Please design the standing axle of a track's idler wheel, eight a year.

From the track's middle plane outward, the same on both sides: a 6007 ball bearing (35 x 62 x 14) with its inner face at 36, held from outside by a DIN 471 circlip; a cassette seal for a 35 mm shaft, with its own hardened sleeve, from 55 to 65; a 12 mm plate with a 24 mm bore, inner face at 76, which carries the axle and stops it endwise; a cheek from 88 to 100 with a clearance slot; and an M8 screw at 109, square to the axle, which pulls it away from the drive to tension the chain. The block for that screw ends at 118.

The chain pulls with up to 12.1 kN, and the ground pushes square to that with 9.7 kN, both in the middle plane. The bearings run in oil; the ends stand in sea water and silt. A zinc anode is screwed to the track's side plate.

The ends are wet and can't be painted where they fit, so I turn the axle from 316 bar and passivate it. In silted fits 316 still needs the anode, so the axle must have bare metal contact with its plates. It can stay soft, for the seals' lips run on their own sleeves.

Its steps follow the neighbours. A 42 mm middle, 72 mm long, gives both bearings their shoulder. The 35 mm seats run on under the seals to 76, where a step down to 23.96 mm stops the axle between the plates. The ends reach 117, 1 mm short of the level of the blocks' outer faces, and each has an M8 cross thread at 109 for the tensioning screw.

Both loads together make √(12.1² + 9.7²) = 15.5 kN, half on each bearing. The bearing's middle is 39 mm from the plate's, so the moment is 7.75 × 39 = 302 N m, and the 35 mm section sees 72 MPa. The circlip groove, 33 mm across, sees about the same. 316 yields at about 200 MPa.

One turned piece, alike at both ends, can't be fitted the wrong way round.

The part in CadQuery (millimetres):

```python
"""Nose axle."""

import cadquery as cq

SLIP = 0.04
NOSE_BEARING = (35, 62, 14)
PLATE = 12
SIDE_IN = 88
SIDE_OUT = SIDE_IN + PLATE
JACK = (16, 50, 18)
AXLE_END = 24
NOSE_SEAT = 36
CIRCLIP = {"groove": 33, "slot": 1.6}  # DIN 471
SIDES = (-1, 1)


def turned(d, length, edge):
    """A round bar centred on the origin, with both ends chamfered."""
    return cq.Workplane("XY").cylinder(length, d / 2).edges("%CIRCLE").chamfer(edge)


def circlip_groove(d, z):
    """The ring to cut for a circlip's groove that starts at z."""
    return (
        cq.Workplane("XY")
        .workplane(offset=z)
        .circle(d / 2 + 1)
        .circle(CIRCLIP["groove"] / 2)
        .extrude(CIRCLIP["slot"])
    )


end, shoulder = SIDE_OUT + JACK[2] - 1, SIDE_IN - PLATE
axle = (
    turned(42, 2 * NOSE_SEAT, 0.5)
    .union(turned(NOSE_BEARING[0], 2 * shoulder, 1))
    .union(turned(AXLE_END - SLIP, 2 * end, 1))
)

groove = circlip_groove(NOSE_BEARING[0], NOSE_SEAT + NOSE_BEARING[2])
axle = axle.cut(groove).cut(groove.mirror("XY"))

cross_holes = (
    cq.Workplane("YZ")
    .pushPoints([(0, s * (SIDE_OUT + JACK[2] / 2)) for s in SIDES])
    .circle(8 / 2)
    .extrude(AXLE_END / 2, both=True)
)
axle = axle.cut(cross_holes)

result = axle
```
